A powered bed's deck has a soft upholstered edge. This piece forms it along the right-hand side of the back section; one per bed, 20,000 a year.

Datum: the lower outer edge of the plywood panel.
- Panel and pad together are 17 mm thick, and the piece finishes level with the pad.
- The cover is 1 mm cloth, stretched over the piece and fixed under the panel. Its outer face is 27 mm out from the datum.
- Cross tubes 25 mm deep end under the panel, 68 mm in from its edge. The border should hide them from a standing person and leave them free.
- At the head it meets a piece running across the bed, at a square corner. That piece has the same shape of section, but 1 mm fuller on the top, outer face and underside. The outer edge of this piece's corner, inside the cover, is 695 mm from the back's hinge axis.
- Toward the hinge a separate flexible piece takes over 43.5 mm from the axis.
- People's legs press against it when they sit.

It should be soft to the leg and hold a clean line under stretched cloth, so it is a solid foam profile. The outer face is 26 mm from the panel's edge, which leaves 1 mm for the cover. A rebate takes the edge of panel and pad, so the foam is glued both to the panel's side and under it.

The section is 67 mm high and reaches 50 mm below the panel's underside, twice the depth of the tubes. Both outer corners have a 19 mm radius, so the cloth lies without creases. From the lower one the underside climbs back at 65° and meets the panel 28 mm in from its edge. That leads the cloth to where it is fixed and stays 40 mm clear of the tubes.

The piece is 651.5 mm long on its outer face. The head end is mitred at 45° for the corner; the other is square. Both are saw cuts on stock profile, so no mould is needed.

CAD program (CadQuery, mm):

```python
"""Back bolster right.

x runs toward the head from the middle of the length, y outward from the cover's outer face, z up from the floor.
The panel's lower outer edge is at y = -27, z = 349. HEAD_X and BACK_X are places along the bed, counted toward the foot.
"""

import math
import cadquery as cq

HEAD_X = -1028  # queen mattress, 60 x 80 in
DECK_LOW = 298
DECK_TOP = 367
EDGE_R = 20
CLOTH = 1
UNDER_SLOPE = 65
RIM = 26
BACK_R = 101  # the border's lower edge at the bend
BACK_ANGLE = 45
RAIL = (20, 30, 3)
BEARER = (25, 25, 2)
RAIL_LOW = 294
BACK_X = -332
DRIVE_Z = 294
BACK_Z = DRIVE_Z
RAIL_TOP = RAIL_LOW + RAIL[1]
PLY_Z = RAIL_TOP + BEARER[1]
BEND_HALF = (DECK_LOW + BACK_R - BACK_Z) * math.tan(math.radians(BACK_ANGLE / 2))  # along the flat deck


def edge_corners(width, inset, hem):
    """The border's top, outer face, rising underside and hem, inset from the outer face, which is at 0."""
    x, top, a = -inset, DECK_TOP - inset, math.radians(UNDER_SLOPE)
    low = DECK_LOW + EDGE_R - (EDGE_R - inset) * math.tan(math.pi / 4 + a / 2)
    return [(-width, top), (x, top), (x, low), (x - (hem - low) / math.tan(a), hem), (-width, hem)]


def bolster_section(inset):
    """It fills the border up to the panel and pad, which lie in its rebate."""
    corners = edge_corners(CLOTH + RIM, inset, PLY_Z)[::-1]
    return cq.Sketch().polygon([*corners, corners[0]]).vertices(">X").fillet(EDGE_R - inset)


inset = CLOTH
x0, x1 = HEAD_X + CLOTH, BACK_X - BEND_HALF  # the straight length up to the bend
half = (x1 - x0) / 2

# 45 degree mitre at the +x end
reach = 100
mitre = (
    cq.Workplane("XY")
    .polyline([
        (half - reach, -inset - reach),
        (half + reach, -inset - reach),
        (half + reach, -inset + reach),
    ])
    .close()
    .extrude(DECK_TOP + reach)
)

result = (
    cq.Workplane("YZ")
    .placeSketch(bolster_section(inset))
    .extrude(half, both=True)
    .cut(mitre)
)
```
